A drive wheel needs a replaceable tread. This part is the rigid ring inside it; natural rubber is cured straight onto its rim to make a Ø125 wheel.

- It sits on a hub: spigot Ø56.95, standing 43 mm out of a Ø82 flange. The flange is 9 mm thick and has four M5 threads on Ø72.
- Fitters take the tread off outward, with hub and bearings left in place.
- The rubber should be at least 12 mm thick and nearly 40 mm wide. The mould centres on bare edges of the rim.
- Load 600 N, with up to 21 N·m of driving torque, in both directions.
- Nothing may stand out past 45 mm from the flange.
- 600 a year; low mass is welcome.

The ring is turned from aluminium, which is light. At Ø96 outside it leaves 14.5 mm of rubber, and it is 40 mm wide, enough to leave a bare edge at each face for the mould.

Torque must not peel the tread. 21 N·m at 48 mm radius is 440 N, only about 0.04 MPa over the rim. The bond carries that, and three grooves, 4 mm wide and 2 mm deep, key the rubber against creeping sideways. The rim is blasted and primed. The bore, the face against the flange and the screws' seats are masked and stay bare: the bore has only 0.05 mm of play on the spigot, which a coat of paint would fill, and paint under the screws' clamping would let them slacken. The rest is painted.

The Ø57 bore centres the core on the hub. Four M5 screws go in from outside, so the tread comes off without touching the bearings. Their seats are sunk to 27 mm from the flange. An M5 × 35 screw then has 8 mm in the hub's 9 mm thread, and its head lies below the surface. The outer face is dished by 6 mm, which saves a little mass.

The model, in OpenSCAD:

```openscad
// Wheel core.

$fn = 192;

CLEAR_M5 = 5.5;  // ISO 273 clearance hole
LEAD = 0.5;  // lead-in chamfer
TYRE_W = 40;
CORE_D = 96;
DISH_D = 90;
DISH_DEPTH = 6;
KEYING_AT = [10, 20, 30];  // grooves that the rubber keys into
KEYING_W = 4;
KEYING_DEPTH = 2;
HUB_D = 57;
HUB_CHAMFER = 0.8;
HUB_PCD = 72;
CORE_SEAT_D = 9.5;  // sunk screws: the tread comes off from outside
CORE_SEAT = 27;

floor_z = TYRE_W - DISH_DEPTH;
eps = 0.01;

module keying_grooves() {
    for (z = KEYING_AT)
        translate([CORE_D / 2 - KEYING_DEPTH, z - KEYING_W / 2])
            square([KEYING_DEPTH + eps, KEYING_W]);
}

module half_section() {
    difference() {
        polygon([
            [HUB_D / 2, HUB_CHAMFER],
            [HUB_D / 2 + HUB_CHAMFER, 0],
            [CORE_D / 2, 0],
            [CORE_D / 2, TYRE_W],
            [DISH_D / 2, TYRE_W],
            [DISH_D / 2 - 2, floor_z],
            [HUB_D / 2 + LEAD, floor_z],
            [HUB_D / 2, floor_z - LEAD]
        ]);
        keying_grooves();
    }
}

module screw_hole() {
    translate([0, 0, -eps])
        cylinder(d = CLEAR_M5, h = floor_z + 2 * eps);
    translate([0, 0, CORE_SEAT])
        cylinder(d = CORE_SEAT_D, h = floor_z - CORE_SEAT + eps);
}

difference() {
    rotate_extrude() half_section();
    for (k = [0:3])
        rotate([0, 0, 45 + 90 * k])
            translate([HUB_PCD / 2, 0, 0])
                screw_hole($fn = 96);
}
```
